Needed are the back and side walls of a cabinet for mains equipment, standing at the rear of a wheeled indoor cart in a bay 702 mm wide and 395 mm high; a separate floor, roof and front lid are joined to them. Measured from the middle of the back at floor level, a plate with its modules, 3 kg in all, hangs on M4 screws through the back at ±225 mm, 86 and 296 mm up; the lid's M6 screws enter at ±320 mm, 22 and 360 mm up, in a plane 190 mm ahead of the back; and an isolator switch with a 22 mm neck sits in the left wall, 100 mm ahead and 290 mm up. An M5 earth stud, for the lead to the cart's frame, is welded to the outside of the same wall, 150 mm ahead and 40 mm up. Sixty are made a year.

One blank of 1.2 mm DC01 steel, laser-cut and given four bends, makes back, sides and front returns, so there are no seams at the rear corners. Floor, roof and earth stud are welded on before powder coating, and the stud is masked so that its lug meets bare metal.

Outside it measures 676 × 190 × 382 mm, which leaves 13 mm on each side of the bay and room above for the lid's edge. The returns are 36 mm wide. That puts the 8.7 mm holes for the lid's M6 clinch nuts in the middle of the strip, 18 mm from the side, and still leaves an opening 604 mm wide for the equipment plate. The returns also stiffen the free front edges. The back has four 4.5 mm holes and the left wall one of 22.5 mm.

CAD program (build123d, mm):

```python
"""Cabinet."""

import math
from functools import cache
from build123d import *

SHEET = 2  # default thickness and inside bend radius in strip(); the cabinet gives its own
CABINET = (676, 190, 382)
CABINET_SHEET = 1.2
CABINET_BEND = 1.5
CABINET_RETURN = 36
LID_SCREWS = [(x, z) for x in (-320, 320) for z in (22, CABINET[2] - 22)]
BACKPLATE_SCREWS = [(x, z) for x in (-225, 225) for z in (-105, 105)]
ISOLATOR_AT = (-100, 290)  # in the left wall
CLEAR = {3: 3.4, 4: 4.5, 5: 5.5, 6: 6.6, 8: 9}
CLINCH = {4: (5.4, 7.9, 2), 6: (8.7, 11, 4)}  # self-clinching nuts: hole, body and height
ORIGIN = [(0, 0)]
CUT = Mode.SUBTRACT


def moved(points, by):
    return [(x + by[0], y + by[1]) for x, y in points]


def outline(corners):
    """A closed outline through (x, y), or (x, y, radius) where the corner is round."""
    with BuildSketch() as sketch:
        with BuildLine():
            ends = []
            for before, here, after in zip([corners[-1], *corners], corners, [*corners[1:], corners[0]]):
                p, r = Vector(here[:2]), here[2] if len(here) > 2 else 0
                a, b = (Vector(before[:2]) - p).normalized(), (Vector(after[:2]) - p).normalized()
                half = math.radians(a.get_angle(b)) / 2
                back = r / math.tan(half)
                ends.append((p + a * back, p + b * back))
                if r:
                    ThreePointArc(p + a * back, p + (a + b).normalized() * (r / math.sin(half) - r), p + b * back)
            for (_, start), (end, _) in zip(ends, [*ends[1:], ends[0]]):
                if (end - start).length > 1e-6:
                    Line(start, end)
        make_face()
    face = sketch.sketch.face()
    return face if face.normal_at().Z > 0 else -face


def beside(line, distance):
    """The corners of a line moved to its left, each with the way it turns there (positive: left)."""
    points = [Vector(p) for p in line]
    ways = [(b - a).normalized() for a, b in zip(points, points[1:])]
    return [(tuple(p + Vector(0, 0, 1).cross(a + b) * distance / (1 + a.dot(b)))[:2], a.cross(b).Z) for p, a, b in zip(points, [ways[0], *ways], [*ways, ways[-1]])]


def strip(line, thickness=SHEET, radius=SHEET):
    """The section of a sheet bent along a line, with the metal on the line's left."""
    near = [(*p, (radius + thickness * (turn > 0)) * bool(turn)) for p, turn in beside(line, 0)]
    far = [(*p, (radius + thickness * (turn < 0)) * bool(turn)) for p, turn in beside(line, thickness)]
    return outline(near + far[::-1])


XZ = Plane((0, 0, 0), (1, 0, 0), (0, -1, 0))  # sketch in x and z; its height is -y
YZ = Plane.YZ  # sketch in y and z; its height is x


def prism(face, z0, z1, mode=Mode.ADD, on=Plane.XY, taper=0):
    return extrude(on.offset(z0) * face, abs(z1 - z0), dir=on.z_dir * math.copysign(1, z1 - z0), taper=taper, mode=mode)


def boss(d, z0, z1, at=ORIGIN, on=Plane.XY, mode=Mode.ADD):
    with Locations(*(on.location * Pos(x, y, (z0 + z1) / 2) for x, y in at)):
        Cylinder(d / 2, abs(z1 - z0), mode=mode)


def holes(d, z0, z1, at=ORIGIN, on=Plane.XY):
    boss(d, z0, z1, at, on, CUT)


@cache
def make_cabinet():
    """Back and sides in one."""
    (w, d, h), t = CABINET, CABINET_SHEET
    with BuildPart() as body:
        prism(strip([(w / 2 - CABINET_RETURN, -d), (w / 2, -d), (w / 2, 0), (-w / 2, 0), (-w / 2, -d), (CABINET_RETURN - w / 2, -d)], t, CABINET_BEND), 0, h)
        holes(CLINCH[6][0], d - t, d, LID_SCREWS, XZ)
        holes(CLEAR[4], 0, t, moved(BACKPLATE_SCREWS, (0, h / 2)), XZ)
        holes(22.5, -w / 2, t - w / 2, [ISOLATOR_AT], YZ)
    return body.part


result = make_cabinet()
```
